Please cover the vertical axis of a dispensing head, so that fingers and silicone stay away from its guide and screw. 120 a year.

Origin: back face of the axis's base plate, at its centre and lower edge. The plate is 100 mm wide, 10 mm thick and 194 mm high, with an M3 thread in each side edge, 5 mm forward and 60 mm up.

Above it sits a motor cover, 99 mm wide, whose front is 61.5 mm forward and which starts at 194 mm. Behind that front are M3 threads at x ±41, 198 mm up; the same screws may hold both covers.

The slide inside moves 100 mm down from its top position and is at most 92 mm wide. It carries a wide bar, which rises to 28 mm. Valve bodies pass up and down 66 mm forward of the origin. The slide must come off without removing the motor.

The slide has to leave downward and the base already closes the back, so three walls are enough: a U of 1.5 mm DC01, laser cut, folded twice and powder coated. Once the bar with its valves is off, it pulls away forward after four screws, and the motor stays where it is.

Inside it is 100 mm wide, to sit on the base plate's edges. The motor cover, 1 mm narrower, nests in it with 0.5 mm a side for bends and powder. The front's outer face is 63 mm forward, which leaves 3 mm to the passing valves.

At the front the lower edge is 39 mm up, 11 mm above the bar at its highest. Below it the slide covers the guide from the front. If the sides ended there too, each would leave an opening 39 mm high and 32 mm deep, and a finger could get in. So both side walls run on down to the base's lower edge, from the back to 46 mm forward: 4 mm behind the bar, and with no more than 7 mm left beside the slide. From below, a finger still reaches the guide beside the screw's lower bearing block. A floor folded to this cover would catch on the slide when the cover is pulled forward, so the base's designer is asked for a separate plate of 40 x 40 x 2 mm there, held by two M3 screws in the base's lower edge. Until it is fitted, the brief is missed from below. The upper edge is at 205 mm, so it overlaps the motor cover by 11 mm and leaves no gap for fingers. The joint is not sealed against drips from above. Two screws pass through both covers there, and one on each side holds the lower part to the base.

The part in build123d (millimetres):

```python
"""Z housing. Its z = 0 lies 10 mm above the brief's origin, the base plate's lower edge; forward is -y."""

from itertools import pairwise
from build123d import *

UP = (0, 0, 1)
FRONT = (0, -1, 0)
BACK = (0, 1, 0)
RIGHT = (1, 0, 0)
SIDES = (-1, 1)
CUT = Mode.SUBTRACT


def seats(way, points, along=None):
    """Places for holes and screws at these points, their z pointing out of the face."""
    return [Plane(origin=p, x_dir=along, z_dir=way).location for p in points]


def sunk(places, depth):
    return [place * Pos(0, 0, -depth) for place in places]


def both(half):
    return (-half, half)


CLEARANCE = {3: 3.4, 4: 4.5, 5: 5.5, 6: 6.6, 8: 9}
COVER = 1.5
Z_WIDTH = 100
Z_BASE = 184
Z_BASE_T = 10
Z_BOTTOM = -10
HOUSING_BOTTOM = 29
GUARD_FRONT = -46  # below the housing's front, the side walls end 4 behind the bar
HOUSING_SEAM = 195
Z_PLATE_FRONT = -60
Z_PLATE_T = 8
HOUSING_FRONT_SCREWS = seats(FRONT, [(x, Z_PLATE_FRONT, Z_BASE + Z_PLATE_T / 2) for x in both(41)])
HOUSING_SIDE_SCREWS = [seats((s, 0, 0), [(s * Z_WIDTH / 2, -Z_BASE_T / 2, 50)])[0] for s in SIDES]


def rod(d, z, places=(Pos(),), mode=Mode.ADD):
    with Locations(*sunk(places, -sum(z) / 2)):
        Cylinder(d / 2, abs(z[1] - z[0]), mode=mode)


def prism(sketch, axis, span, mode=Mode.ADD):
    """Extrudes a sketch along an axis; it is drawn in y z, x z or x y."""
    plane = {"X": Plane.YZ.offset(span[0]), "Y": Plane.XZ.offset(-span[0]), "Z": Plane.XY.offset(span[0])}[axis]
    extrude(plane * sketch, amount=span[1] - span[0], dir={"X": RIGHT, "Y": BACK, "Z": UP}[axis], mode=mode)


def offset_line(points, t):
    line = [Vector(p) for p in points]
    normals = [Vector(a.Y - b.Y, b.X - a.X).normalized() for a, b in pairwise(line)]
    return [p + (m + n) * (t / (1 + m.dot(n))) for p, m, n in zip(line, [normals[0], *normals], [*normals, normals[-1]])]


def folded(points, t):
    """The section of a folded sheet that lies left of the line, with inside radii of one thickness."""
    line, inner = [Vector(p) for p in points], offset_line(points, t)
    with BuildSketch() as sketch:
        Polygon(*line, *inner[::-1], align=None)
        for before, corner, after, other in zip(line, line[1:], line[2:], inner[1:]):
            convex = (corner - before).cross(after - corner).Z > 0
            fillet(sketch.vertices().sort_by_distance(corner)[0], 2 * t if convex else t)
            fillet(sketch.vertices().sort_by_distance(other)[0], t if convex else 2 * t)
    return sketch.sketch


def channel(span, base, height, t):
    """A folded U whose legs rise from the base; a negative height turns it over."""
    return folded([(span[0], base + height), (span[0], base), (span[1], base), (span[1], base + height)][::1 if height > 0 else -1], t)


def drill(places, d, depth):
    rod(d, (-depth, 0), places, CUT)


def clear(places, size, depth):
    drill(places, CLEARANCE[size], depth)


front = Z_PLATE_FRONT - 2 * COVER
with BuildPart() as part:
    prism(channel(both(Z_WIDTH / 2 + COVER), front, -front, COVER), "Z", (HOUSING_BOTTOM, HOUSING_SEAM))
    with Locations(*[(s * (Z_WIDTH + COVER) / 2, GUARD_FRONT / 2, (Z_BOTTOM + HOUSING_BOTTOM) / 2) for s in SIDES]):
        Box(COVER, -GUARD_FRONT, HOUSING_BOTTOM - Z_BOTTOM)  # the side walls run on down to the base's lower edge, to keep fingers out
    clear(sunk(HOUSING_FRONT_SCREWS, -2 * COVER) + sunk(HOUSING_SIDE_SCREWS, -COVER), 3, COVER)

result = part.part
```
